The upper wheel of a small engraver's carriage turns in the open between two steel plates, where it could catch a finger. It needs a roof.
- Datum: arm centre; x along the arm, y to the rear, z up.
- The plates are 1.9 thick, with outer faces at y = ±12.9. Their top edges fall 1 in 2 from z = 28.8 at x = 0 to the ends at x = ±33.
- The wheel is 24.1 across and centred at z = 20. Adjustment swings its axle round x = 0.6, z = 20 at a radius of 0.6, so it can rise by 0.6 and shift up to 1.2 along the arm.
- The rear plate has M3 nuts, open to the rear, at x = ±18, z = 14.2.
- A guide lies flat on the front plate up to z = 34.5, so nothing may stand forward of that plate.
- At the end of travel the cover's ends pass over a screw head that reaches z = 12.7.
- No load but handling. 1,500 a year.

I mould a gabled hood in ABS, 67 mm long, with 1.5 mm walls. It stands on the sloping edges of both plates, which locate it in height and along the arm. Its front is flush with the front plate, so the guide stays clear.

The roof follows the plates' slope 7.7 mm higher. That leaves 1.3 mm over the wheel, measured upright. But adjustment also carries the wheel along the arm, under the falling roof: fully raised, it stands 0.6 off the middle with 0.4 left, and a little further round with 0.3. A roof 0.5 mm lower would clear the unraised wheel by 0.8, yet overlap it by up to 0.17 in the turn. The end walls stop at z = 13.2, half a millimetre above the passing screw head.

Two ears, 9 mm wide, hang down behind the rear plate over the nuts. Their screw slots are open below. A round hole would lie across the mould's opening and need a slide, but an open slot comes from the core. The mould parts along gable and eaves, so two plates are enough. Twenty-four narrow slots, 2 × 5.2 mm, pierce the roof.

CAD program (CadQuery, mm):

```python
"""Carriage cover."""

import math
import cadquery as cq

M3_CLEAR = 3.4
SHEET = 1.9
DRAFT = 0.5
INNER_R = 0.6
BEARING_W = 5
SHIM_T = 1
SPACER_L = 5.5
STACK = SHIM_T / 2 + BEARING_W + SPACER_L  # middle of a wheel to either plate
CHEEK = STACK + SHEET  # outer faces of the X carriage
GABLE_APEX = 28.8
GABLE_SLOPE = 0.5
HOOD_L, HOOD_H, HOOD_FLAT, HOOD_BEVEL, HOOD_WALL, HOOD_EAVE = 67, 7.7, 8.8, 4.1, 1.5, 13.2  # the roof's height clears the wheel all round its adjustment
HOOD_SLOTS, HOOD_SLOT = [7.5 + 4 * k for k in range(6)], (2, 5.2, 8.2)  # places along the arm, either side of the ridge; width, length, and middle from the arm's centre line
HOOD_EAR_X, HOOD_EAR_W, HOOD_EAR_LOW, HOOD_EAR_T, HOOD_SCREW_Z = 18, 9, 11, 1.7, 14.2
HOOD_EAR_ROOT = GABLE_APEX - GABLE_SLOPE * (HOOD_EAR_X - HOOD_EAR_W / 2)  # an ear is thickest along the gable, where the mould parts


def about_y(half):
    return half + [(-x, y) for x, y in half[::-1]]


def drafted(width, depth, z0, z1, at=((0, 0),)):
    """A block at each point that has this size at z0 and narrows toward z1."""
    return (
        cq.Workplane("XY", origin=(0, 0, z0))
        .pushPoints(at)
        .rect(width, depth)
        .extrude(z1 - z0, taper=DRAFT)
    )


def gable(rise, bevel=0):
    """All under a roof that lies rise above the carriage plates; bevel drops its front and rear edge."""
    top, wide = GABLE_APEX + rise, 2 * CHEEK
    drop = bevel * (wide - HOOD_FLAT / 2) / (CHEEK - HOOD_FLAT / 2)
    half = [(wide, -20), (wide, top - drop)]
    if bevel:
        half.append((HOOD_FLAT / 2, top))
    profile = cq.Workplane("YZ").polyline(about_y(half)).close().val()
    left, right = (
        cq.Solid.extrudeLinear(profile, [], cq.Vector(side * HOOD_L, 0, -GABLE_SLOPE * HOOD_L))
        for side in (-1, 1)
    )
    return cq.Workplane(obj=left).union(cq.Workplane(obj=right))


hollow = (
    drafted(HOOD_L - 2 * HOOD_WALL, 2 * (CHEEK - HOOD_WALL), HOOD_EAR_LOW, GABLE_APEX + HOOD_H)
    .intersect(gable(HOOD_H - HOOD_WALL * 1.15, HOOD_BEVEL))
    .edges("not <Z")
    .fillet(INNER_R)
)

# open slots of the ears
slot_corners = about_y([(M3_CLEAR / 2 + 0.2, HOOD_EAR_LOW - 1), (M3_CLEAR / 2, HOOD_SCREW_Z + M3_CLEAR / 2)])
slot = cq.Sketch().polygon(slot_corners + slot_corners[:1]).vertices(">Y").fillet(1.5).reset()
ear_slots = (
    cq.Workplane("XZ", origin=(0, STACK, 0))
    .placeSketch(
        slot.moved(cq.Location(cq.Vector(-HOOD_EAR_X, 0, 0))),
        slot.moved(cq.Location(cq.Vector(HOOD_EAR_X, 0, 0))),
    )
    .extrude(-2 * SHEET - HOOD_EAR_T)
)

room = (
    drafted(HOOD_L + 10, 2 * CHEEK + 0.2, HOOD_EAR_LOW - 1, GABLE_APEX + 1)
    .intersect(gable(0))
    .union(hollow)
    .union(drafted(HOOD_L + 10, 2 * CHEEK + 0.2, HOOD_EAR_LOW - 1, HOOD_EAVE))  # the eaves pass over the screw head at the end of travel
    .union(ear_slots)
)

rise = HOOD_H - HOOD_BEVEL - 0.3  # of the ears, up the rear wall
ears = drafted(
    HOOD_EAR_W, 2 * HOOD_EAR_T, HOOD_EAR_ROOT, HOOD_EAR_LOW,
    at=[(-HOOD_EAR_X, CHEEK), (HOOD_EAR_X, CHEEK)],
).intersect(gable(0))
shrink = 1 - rise * math.tan(math.radians(2 * DRAFT)) / HOOD_EAR_T
for root in ears.faces(">Z").vals():
    wire = root.outerWire()
    tip = wire.scale(shrink).translate(root.Center() * (1 - shrink) + cq.Vector(0, 0, rise))
    ears = ears.union(cq.Workplane(obj=cq.Solid.makeLoft([wire, tip], True)))

cover = (
    drafted(HOOD_L, 2 * CHEEK, HOOD_EAR_LOW, GABLE_APEX + HOOD_H + 1)
    .intersect(gable(HOOD_H, HOOD_BEVEL))
    .union(ears)
    .cut(room)
)
slot_w, slot_l, slot_y = HOOD_SLOT
for x in HOOD_SLOTS:
    roof = GABLE_APEX + HOOD_H - GABLE_SLOPE * x
    places = [(sx * x, sy * slot_y) for sx, sy in ((1, 1), (1, -1), (-1, 1), (-1, -1))]
    cover = cover.cut(drafted(slot_w, slot_l, roof + 1, roof - HOOD_H, at=places))

result = cover
```
